- Guides a braided aramid cord, 1.5 mm thick, round a corner in a spring balance that helps a wearer lift a prosthetic forearm.
- Runs on a fixed 4 mm stainless pin, in the middle of a fork slot 6.4 mm wide.
- A cover's floor lies 6 mm from the pin's axis; the cord passes on that side.
- Cord pull: 106 N at most, so the pin carries no more than 212 N however far the cord wraps.
- Motion: 51 mm of cord, back and forth, at arm speed, many times a day.
- Water can reach it, and nobody will oil it.
- 200 a year.

It has to run wet and without oil on a stainless pin, which suits acetal. Turning from bar gives groove and bore in one holding.

I put the cord's centreline at 4 mm radius. The cord then reaches out to 4.75 mm and clears the cover's floor by 1.25. Its full travel is 51 / (2π x 4), or about two turns.

The groove's floor is 2 mm wide for a 1.5 mm cord and slopes up to rims of 9.2 mm diameter. The cord stands 0.15 proud of them, so they don't hold a slack cord alone. Nor does the cover's floor make up for it: the gap to the rims is 6 - 4.6 = 1.4, only 0.1 less than the cord, and a slack braid flattens more than that. As drawn, a slack cord can climb out. The rims must grow to 10.4 mm diameter: they then stand 5.2 - 4.75 = 0.45 above the cord and leave 6 - 5.2 = 0.8 to the cover, about half the cord's thickness. Under the groove's floor 1.2 mm of wall remains round a 4.1 mm bore.

Width is 6 mm, with 0.2 free on each side in the fork. Pressure on the pin is at most 212 / (4 x 6) = 8.8 MPa, at slow speed. The rims' outer edges are chamfered by 0.3.

CAD program (CadQuery, mm):

```python
"""Roller."""

import cadquery as cq

CORD_D = 1.5
ROLLER_PIN = 4
ROLLER_R = 4


def grooved(r, width, bore):
    """A wheel for the cord, which lies at radius r."""
    low, rim = r - CORD_D / 2, r + 0.6
    return (
        cq.Workplane("XZ")
        .polyline([
            (bore / 2, -width / 2),
            (rim - 0.3, -width / 2),
            (rim, -width / 2 + 0.3),
            (rim, -1.8),
            (low, -1),
            (low, 1),
            (rim, 1.8),
            (rim, width / 2 - 0.3),
            (rim - 0.3, width / 2),
            (bore / 2, width / 2),
        ])
        .close()
        .revolve(360, (0, 0, 0), (0, 1, 0))
    )


roller = grooved(ROLLER_R, 6, ROLLER_PIN + 0.1)

result = roller
```
